This shaft carries the cam that steps an indexing dial; a reducer drives its rear and a feeder takes power from its front. Positions are in mm from mid-cam, rear positive. All keys lie on one side.

- Cam: bore 42, length 120, key 12 x 8 x 50; adjustable endwise between two M40 x 1.5 lock nuts with tongued washers.
- Taper bearings 30207 (bore 35): cup backs at ±122, 18.25 wide over cup and cone (the cone alone is 17), each behind a 4 mm spacer.
- Seals for 31.75: -135.5 to -126, and 138.5 to 148.
- Reducer hub: bore 31.75, from 163 to 283, key 6.35 square and 76.2 long at its middle.
- Trip cam: bore 31.75, from 292 to 308.
- Front end: 31.75 with a keyway for a 6.35 key, standing 62.5 beyond the housing face at -135.5.
- Torque 138 N m at peak; cam thrust 7.6 kN, rarely 12 kN. 58 rpm, either way.
- 300 a year.

Everything must slide on from the ends, so diameters fall outward from the cam: 42, M40, 35, then 31.75 mm. The shaft runs from -198 to 310 mm.

The threads begin at 57 mm, inside the cam's 60 mm half length, so a nut can still push the cam when it is shifted to centre it. A slot through each thread takes the washer's tongue. At 99.75 mm the step from thread to journal is the shoulder for the spacer, and the ground journal has an undercut there so the wheel can run out.

Behind the rear seal the shaft is eased by 0.03 mm, and the long reducer hub slides on freely.

The smallest section under torque is at the reducer's keyseat. On the 28.3 mm circle left beneath it, 138 N m gives 16T/πd³ = 31 MPa. 42CrMo4 carries that easily and leaves margin for the notch. I turn it between centres, mill the keyseats and grind seats, journals and seal lands on the same centres.

CAD program (FreeCAD, mm):

```python
"""Camshaft."""

import math

import FreeCAD as App
import Part
from FreeCAD import Vector

WORM_Y = 223  # middle plane of the reducer
SLIP = 0.03  # off a spigot or shaft that slides in
JOURNAL = 0.017  # k5 to m5, on a bearing's seat
UNDERCUT = (2, 0.3)  # width and depth, where a ground journal meets its shoulder
CENTRE_D = 7  # centre holes of 60 degrees
CAM_BEARING = (35, 72, 18.25)  # 30207
BOX_Y = 135.5
CAM_L = 120
CAM_BORE = 42
SHAFT_D, SHAFT_FRONT, SHAFT_REAR = 31.75, -198, 310
INCH_KEY, INCH_KEY_L, INCH_KEY_FLOOR, FRONT_KEYWAY_L = 6.35, 76.2, 12.4, 50  # ANSI B17.1, 1/4 in square key
SLIM_Y = BOX_Y + 18  # behind its seal the shaft is eased for the reducer's hub
CUP_Y = 122  # backs of the bearing cups
SPACER_T = 4
NUT = (40, 58, 9)
NUT_SLOT = (6, 2.5)
TONGUE_FLOOR = 17  # of the slots in the shaft's threads
CAM_KEY = (12, 8, 50)  # DIN 6885 A
CAM_KEY_FLOOR = CAM_BORE / 2 - 5
CONE_Y = CUP_Y - CAM_BEARING[2]
THREAD_Y = (CAM_L / 2 - 3, CONE_Y - SPACER_T)
RELIEF_Y, RELIEF_D = THREAD_Y[0] - 4, 37.6  # the threads run out under the cam
TONGUE_SLOT_Y, TONGUE_SLOT_L = sum(THREAD_Y) / 2, THREAD_Y[1] - THREAD_Y[0] + NUT_SLOT[0]


def turned(*points):
    """Revolves an outline of (radius, z) about z."""
    corners = [Vector(x, 0, z) for x, z in points]
    outline = Part.Face(Part.makePolygon(corners + corners[:1]))
    return outline.revolve(Vector(0, 0, 0), Vector(0, 0, 1), 360)


def keyseat(floor, middle, width, length):
    """A round-ended keyseat in a shaft along z, with its floor at that x."""
    w = width / 2
    low, high = middle - length / 2 + w, middle + length / 2 - w
    a, b = Vector(floor, -w, low), Vector(floor, -w, high)
    c, d = Vector(floor, w, high), Vector(floor, w, low)
    slot = Part.Wire([
        Part.LineSegment(a, b).toShape(),
        Part.Arc(b, Vector(floor, 0, high + w), c).toShape(),
        Part.LineSegment(c, d).toShape(),
        Part.Arc(d, Vector(floor, 0, low - w), a).toShape(),
    ])
    return Part.Face(slot).extrude(Vector(math.copysign(width, floor), 0, 0))


def undercut(r, z):
    """Outline points from a shoulder at z up to its ground journal."""
    width, depth = UNDERCUT
    return [(r - depth, z), (r - depth, z + width / 2), (r, z + width)]


def centre_hole(z):
    """Outline points from the axis to a shaft's end at z."""
    return [(0, z - math.copysign(CENTRE_D / 2 / math.tan(math.radians(30)), z)), (CENTRE_D / 2, z)]


def flipped(points):
    """Outline points, mirrored at z = 0."""
    return [(r, -z) for r, z in reversed(points)]


def both_halves(half):
    """An outline that is alike on both sides of z = 0."""
    return flipped(half) + half


r, slim, journal, thread, relief = SHAFT_D / 2, (SHAFT_D - SLIP) / 2, (CAM_BEARING[0] + JOURNAL) / 2, NUT[0] / 2, RELIEF_D / 2
half = [((CAM_BORE - SLIP) / 2, RELIEF_Y - 1), (thread, RELIEF_Y), (relief, RELIEF_Y), (relief, THREAD_Y[0]), (thread, THREAD_Y[0]),
        (thread, THREAD_Y[1] - 1), (thread - 1, THREAD_Y[1]), *undercut(journal, THREAD_Y[1]), (journal, CUP_Y - 1), (r, CUP_Y + 2)]
shaft = turned(*centre_hole(SHAFT_FRONT), (r - 1, SHAFT_FRONT), (r, SHAFT_FRONT + 1), *both_halves(half),
               (r, SLIM_Y), (slim, SLIM_Y + 1), (slim, SHAFT_REAR - 1), (slim - 1, SHAFT_REAR), *centre_hole(SHAFT_REAR)[::-1])
shaft = shaft.cut(keyseat(INCH_KEY_FLOOR, SHAFT_FRONT, INCH_KEY, 2 * FRONT_KEYWAY_L))
shaft = shaft.cut(keyseat(CAM_KEY_FLOOR, 0, CAM_KEY[0], CAM_KEY[2]))
shaft = shaft.cut(keyseat(INCH_KEY_FLOOR, WORM_Y, INCH_KEY, INCH_KEY_L))
for side in (-1, 1):
    shaft = shaft.cut(keyseat(TONGUE_FLOOR, side * TONGUE_SLOT_Y, NUT_SLOT[0], TONGUE_SLOT_L))

result = shaft
Part.show(result)
```
